Carries a drone's stop button and battery switch where a technician can reach them.

- Datum: centre of the rear pod at tube height; x rearward, z up.
- Hangs from the pod's floor: underside at z −16, rear edge at x 49, M3 threads at (43.5, ±32).
- In the way: an 18 mm leg at x 22, with a flange 32 mm (x) by 52 mm (y) down to z −20, and the flange's 7.6 mm screw heads at (22, ±19.5) down to z −22.2; two clamp nuts under the floor at (42, ±15.5), with their screws' ends down to z −19; and a cover's rim down to z −20, out to x 52.
- Both switches need a 16.2 mm hole in a 2 mm panel. The stop button has a 30 mm head, 27 mm high, and reaches 34 mm behind the panel's face; the other has an 18 mm head and reaches 33 mm.
- Propellers of 190 mm radius turn about (0, ±350), the lower ones at z −50. The button stays at least 100 mm from them.
- A hard push is 100 N, forward.
- Outdoors, light rain. 12 a year.

The button has to keep clear of the propellers on both sides, yet hang from a plate that ends at x 49. A panel at x 88 does it: the edge of the button's head stays about 145 mm from the nearest disc.

I print it in PA12, because a hood with runners, holes and thin walls in one piece would otherwise need a tool. Walls and panel are 2 mm, and the holes are 32 mm apart.

Two runners, 13 mm wide, reach forward under the floor to x 22. A 100 N push at z −42 acts 26 mm below the floor and tips the hood. The runners' heels then press up on the floor, 21.5 mm from the screws, which share 100 × 26 / 21.5 = 121 N.

Between the runners the roof starts only at x 34, which leaves room for the leg. The roof lies at z −21, just under flange and rim. The hood is open below behind an 18 mm sill, so it drains and the switches' nuts can be reached.

The model, in FreeCAD:

```python
"""Switch hood. A roof and a panel for the stop button and the main switch. Two runners hang it under the pod's floor, and their heels take the push."""

import FreeCAD as App
import Part
from FreeCAD import Vector

M3_CLEAR = 3.4
CLAMP_H = 14
PLATE = 2
PLATE_TOP = CLAMP_H + PLATE
POD_FLOOR = (-112, 49, 102, 42, 12)
SWITCH_X, SWITCH_Y, SWITCH_Z, SWITCH_HOLE, SWITCH_PANEL = 88, 16, -42, 16.2, 2
SWITCH_HOOD, SWITCH_HOOD_WALL, SWITCH_HOOD_SILL = (54, 80, 42), 2, 18
RUNNER_HEEL, RUNNER_W, RUNNER_SCREWS = 22, 13, [(43.5, 32), (43.5, -32)]
SIDES = (1, -1)

(deep, wide, high), wall = SWITCH_HOOD, SWITCH_HOOD_WALL
roof, sill, edge = SWITCH_Z + high / 2, SWITCH_Z - high / 2, POD_FLOOR[1]

profile = [(RUNNER_HEEL, roof - wall), (SWITCH_X - SWITCH_HOOD_SILL, sill), (SWITCH_X, sill), (SWITCH_X, roof), (edge, roof), (edge, -PLATE_TOP), (RUNNER_HEEL, -PLATE_TOP)]
points = [Vector(x, -wide / 2, z) for x, z in profile]
hood = Part.Face(Part.makePolygon(points + points[:1])).extrude(Vector(0, wide, 0))
hood = hood.makeFillet(wall, [e for e in hood.Edges if e.CenterOfMass.x > SWITCH_X - 0.01])

inside = Part.makeBox(2 * deep, wide - 2 * wall, high - 2 * wall, Vector(SWITCH_X - SWITCH_PANEL - 2 * deep, -wide / 2 + wall, sill + wall))
hood = hood.cut(inside)

# room for the leg, its socket and the clamps' nuts
gap = wide - 2 * RUNNER_W
hood = hood.cut(Part.makeBox(edge, gap, high, Vector(0, -gap / 2, roof)))
hood = hood.cut(Part.makeBox(SWITCH_X - deep, gap, high, Vector(0, -gap / 2, roof - high / 2)))
hood = hood.removeSplitter()

for s in SIDES:
    hood = hood.cut(Part.makeCylinder(SWITCH_HOLE / 2, SWITCH_PANEL, Vector(SWITCH_X, s * SWITCH_Y, SWITCH_Z), Vector(-1, 0, 0)))
for x, y in RUNNER_SCREWS:
    hood = hood.cut(Part.makeCylinder(M3_CLEAR / 2, 10, Vector(x, y, -PLATE_TOP), Vector(0, 0, -1)))

result = hood
Part.show(result)
```
